Close the inner mouth of a stator slot, so that no wire can work its way out to the rotor and the wire stays insulated from the tooth tips. There are 12 slots in a motor, so 96,000 pieces a year.

- Slots lie 30° apart round a 60 mm bore; the mouth is 3 mm wide.
- Each slot lies between two teeth 8.5 mm wide. The undersides of their tips are square to each tooth's own centre line, 31.6 mm from the axis.
- A liner 0.5 mm thick covers flanks and tip undersides, up to the mouth. It is 118 mm long, 4 mm past the iron at both ends.
- The piece is pushed in from one end after winding, past finished coils.
- Load: the spring of the packed wires only.
- 560 V supply, winding at up to 155 °C, then resin impregnation.

The undersides of both tips lean by 15° from square to the slot's centre line, so a flat strip would touch them only beside the mouth. This strip is creased along its middle to 150° and lies flat on both lips of the liner.

Strip of class F laminate (155 °C), polyester film with fleece, is drawn through a creasing die and cut to length; plain PET film is only class B (130 °C). The section is constant, and 96,000 pieces a year suit a continuous profile.

It is 0.8 mm thick: stiff enough to be pushed in over its length, yet it takes little room from the copper. It is about 7.5 mm wide, with 0.2 mm of play to the liner on each flank, so it slides past the coils. Each half lies on nearly 2 mm of liner before the mouth begins, which lengthens the path from wire to iron. At 118 mm it ends flush with the liner, so the extra insulation at the ends of the iron stays complete. The resin then fixes it.

CAD program (build123d, mm):

```python
"""Slot wedge."""

import math
from build123d import *

SHEET = 0.5
SHEETS = 220
STACK_L = SHEET * SHEETS
SLOTS = 12
TOOTH_W = 8.5
TIP_R = 31.6
WEDGE_T = 0.8
LINER_T = 0.5  # the thinnest wall that is drawn as a profile
FORMER_T = 2
SADDLE_H = 2
LINER_OVER = FORMER_T + SADDLE_H
LINER_L = STACK_L + 2 * LINER_OVER


def polar(radius, angle):
    return radius * math.cos(math.radians(angle)), radius * math.sin(math.radians(angle))


def turned_by(point, angle):
    return polar(math.hypot(*point), math.degrees(math.atan2(point[1], point[0])) + angle)


def outline(corners, plane=Plane.XY):
    """A sketch through corners (u, v), or (u, v, radius) where they are rounded."""
    with BuildSketch(plane) as sketch:
        with BuildLine():
            Polyline([c[:2] for c in corners], close=True)
        make_face()
        for corner in corners:
            if len(corner) > 2:
                fillet(sketch.vertices().sort_by_distance(corner[:2])[0], corner[2])
    return sketch.sketch


PITCH = 360 / SLOTS


def mirrored(side, middle):
    return [*side, middle, *[(c[0], -c[1], *c[2:]) for c in side[::-1]]]


def wedge_profile():
    """It lies on both lips of the liner, from one flank to the other, and shuts the slot's mouth."""
    faces = []
    for u in (TIP_R + LINER_T, TIP_R + LINER_T + WEDGE_T):
        faces.append(mirrored([turned_by((u, TOOTH_W / 2 + LINER_T + 0.2), -PITCH / 2)], (u / math.cos(math.radians(PITCH / 2)), 0)))
    return outline(faces[0] + faces[1][::-1])


with BuildPart() as wedge:
    extrude(wedge_profile(), LINER_L, dir=(0, 0, 1))

result = wedge.part
```
